A motor's rotor plates are pressed onto the shaft against a shoulder, some of them only lightly tight. This part stops the stack from creeping back.

- Shaft seat: steel, 50.04 mm, crossed by a 6 mm keyway. It runs 7 mm past the nominal end of the stack; its last millimetre is tapered.
- Behind the seat the shaft is 37 mm.
- The stack ends in an aluminium plate of 99 mm. Its position varies with sheet thickness, and the part must bear on it without play.
- The rear bearing starts 9 mm behind the plate.
- Speed to 2,500 r/min, rotor about 100 °C.
- 3,000 a year.

Because the stack's end varies, a circlip groove at a fixed place would leave play. A plain ring shrunk onto the seat can stop wherever the stack does.

It is steel C45, like the shaft in expansion, so its grip does not fade with heat. The bore is 49.96 mm, which gives 0.08 mm of interference. At 62 mm outside this makes about 59 MPa of pressure; over 4 mm of contact, with a friction of 0.12, it holds about 4 kN. Heating it some 230 K opens it enough to slide on.

The ring is 5 mm thick, which leaves 1 mm of full seat for a longer stack. It is turned from tube, with 0.5 mm chamfers on all edges, so either face can go first.

The model, in CadQuery:

```python
"""Core ring."""

import cadquery as cq

LEAD_IN = 0.5
BALANCE_BORE = 49.96
CORE_RING_D = 62
CORE_RING_T = 5

ring = (
    cq.Workplane("XY")
    .circle(CORE_RING_D / 2)
    .circle(BALANCE_BORE / 2)
    .extrude(CORE_RING_T)
    .faces("<Z or >Z")
    .edges()
    .chamfer(LEAD_IN)
)

result = ring
```
